The 40 litre tank of a spraying drone empties through a threaded neck underneath. A screw cap with an open centre holds the outlet fitting there. The cap must be able to turn while the fitting and its hoses stand still. This part goes between them.

- Neck: 56 mm outside, 40 mm bore. Its outer edge is rounded by 6 mm, so the flat of its mouth reaches only from 40 to 44 mm across. A 2 mm rubber seal lies between its mouth and this part.
- Cap: presses from below, through a rim that is open inside 42 mm. Inside its thread there is room for 57 mm.
- Fitting: its G1/2 thread (21 mm) passes through the centre and is clamped from both sides over rubber seals.
- Always wet with pesticide or liquid fertiliser.
- 500 a year.

Cap and fitting press on different circles, so a flat washer that bridges them is enough. It also lets the cap slide round without dragging the seal or the hoses.

The outside is 54 mm. That reaches 6 mm over the cap's 42 mm opening on every side and covers the neck's mouth, yet drops freely into the cap. The hole is 21.4 mm, just clear of the G1/2 thread, so the rubber beside it is supported almost to the thread.

The plate must stay flat: if it dished between cap and fitting, the seal would leak. 1.5 mm of steel does that in little height, where a plastic disc would have to be thicker and would creep under the clamping.

It is always wet with chemicals, some with chlorides, so I choose 316 stainless. At 500 a year it is laser-cut without tooling, then tumbled so that no burr cuts the seals.

The model, in CadQuery:

```python
"""Outlet plate."""

import cadquery as cq

OUTLET_D = 56
BULKHEAD_D = 21
OUTLET_PLATE_T = 1.5


def ring(d, bore, length):
    return cq.Workplane("XY").circle(d / 2).circle(bore / 2).extrude(length)


def make_outlet_plate():
    return ring(OUTLET_D - 2, BULKHEAD_D + 0.4, OUTLET_PLATE_T)


result = make_outlet_plate()
```
